This is the last link of a pot hanging chain. It permanently holds the rod that carries the pot.

- Above: a link of 9 mm round bar, its end curved to 22.5 mm inside radius.
- Below: a closed eye on the rod, made of 6.5 mm bar, with an opening of 16.5 mm along the rod.
- The rod also has a top hook, whose seat is 35 mm above the bearing face of that eye. For the first raised setting, the cook hangs this hook in the lower end of the link above.
- That first setting should lift the pot by 50 to 75 mm.
- The rod must turn freely in this link and never come off.
- Load 200 N, test load 400 N without a set; soot and heat.
- 150 a year.

The first raised setting decides the length. At the lowest setting the pot hangs one inside length of this link below the link above. Hooked up, it gains that length less the 35 mm between hook seat and eye. With 95 mm inside, the lift is 60 mm; a link of 66 mm would give only 31 mm.

The bar is 9 mm round mild steel S235, which leaves 7.5 mm of play in the rod's eye, enough to turn freely with soot in it. The link is 60 mm wide inside, and its ends have a 27 mm centre-line radius. A ring of the same mean size would see 0.318 x 400 x 43 / 72 = 76 MPa at the test load, and the long oval sees less.

Since the rod's eye is closed, the link is bent open, threaded through it, closed and butt welded. The weld is in the middle of one long side, clear of both bearing ends, and is dressed flush.

The part in OpenSCAD (millimetres):

```openscad
// Bottom link.

$fn = 96;

FORMER = 27; // the ends of the seven lower links are bent round one former
length = 104;
width = 69;
end_radius = FORMER;
bar = 9;

a = length / 2;
b = width / 2;
r = end_radius;
side_radius = (pow(a - r, 2) + pow(b, 2) - pow(r, 2)) / (2 * (b - r));
half_side = atan((a - r) / (side_radius - b));

// where the side arcs run into the end arcs
join = 90 - half_side;

// centre, radius, start angle, end angle
line = [
    [[0, b - side_radius], side_radius, join, 180 - join],
    [[r - a, 0], r, 180 - join, 180 + join],
    [[0, side_radius - b], side_radius, 180 + join, 360 - join],
    [[a - r, 0], r, 360 - join, 360 + join]
];

// round bar bent along a closed loop of tangent arcs
module bent_bar(arcs, d) {
    steps = $fn / 2; // per arc
    sides = $fn;     // round the bar
    rings = len(arcs) * steps;

    points = [
        for (arc = arcs, i = [0 : steps - 1], j = [0 : sides - 1])
            let (
                turn = arc[2] + (arc[3] - arc[2]) * i / steps,
                t = 360 * j / sides,
                reach = arc[1] + d / 2 * cos(t)
            )
            [
                arc[0][0] + reach * cos(turn),
                arc[0][1] + reach * sin(turn),
                d / 2 * sin(t)
            ]
    ];

    faces = [
        for (i = [0 : rings - 1], j = [0 : sides - 1])
            let (
                this_ring = i * sides,
                next_ring = (i + 1) % rings * sides,
                k = (j + 1) % sides
            )
            [this_ring + j, this_ring + k, next_ring + k, next_ring + j]
    ];

    polyhedron(points = points, faces = faces, convexity = 4);
}

bent_bar(line, bar);
```
